- Job: four of these carry a hot adhesive reservoir above a steel base plate. 400 a year.
- Gap to bridge: 120 mm, between two flat parallel faces.
- At each support point an M10 screw runs from the base plate into the reservoir and clamps with about 15 kN.
- Weight on one support: up to 800 N down when the machine is folded open for cleaning; another then sees about 200 N of pull.
- Temperature: reservoir 190 °C, base plate about 50 °C. A gearmotor is bolted to the same base plate, so little heat should get through.
- Room: the corner of a neighbouring block stands 11.2 mm from one screw's axis.

The support has to be stiff, 120 mm long and a poor path for heat. A plain sleeve round the screw does this, and the screw takes the pull.

I choose stainless 304, turned with both ends faced parallel. The outside is 20 mm, which leaves 1.2 mm to the neighbouring block's corner. The bore is 12 mm, so the M10 screw passes with 1 mm all round. The 4 mm wall gives 201 mm² of section: 15 kN of clamping makes 75 MPa, and the 800 N of weight adds only 4.

Heat through one sleeve is 16 W/mK × 201 mm² × 140 K / 120 mm, or about 4 W. Mild steel, at about 50 W/mK, would pass 12 W. The steel screw inside is a second path: 50 W/mK × 79 mm² × 140 K / 125 mm down to its head, or 4.4 W. So each support passes about 8 W, and the four together about 33 W. The stainless sleeve still halves the heat, as with a mild steel one each support would pass 16 W. There are no threads or shoulders, so it fits either way up.

CAD program (CadQuery, mm):

```python
"""Stand-off."""

import cadquery as cq

FRAME_TOP = 150
BASE_T = 5
TANK_Z = 275
STANDOFF_D = 20
STANDOFF_WALL = 4
STANDOFF_L = TANK_Z - FRAME_TOP - BASE_T

bore = STANDOFF_D - 2 * STANDOFF_WALL

result = (
    cq.Workplane("XY")
    .circle(STANDOFF_D / 2)
    .circle(bore / 2)
    .extrude(STANDOFF_L)
)
```
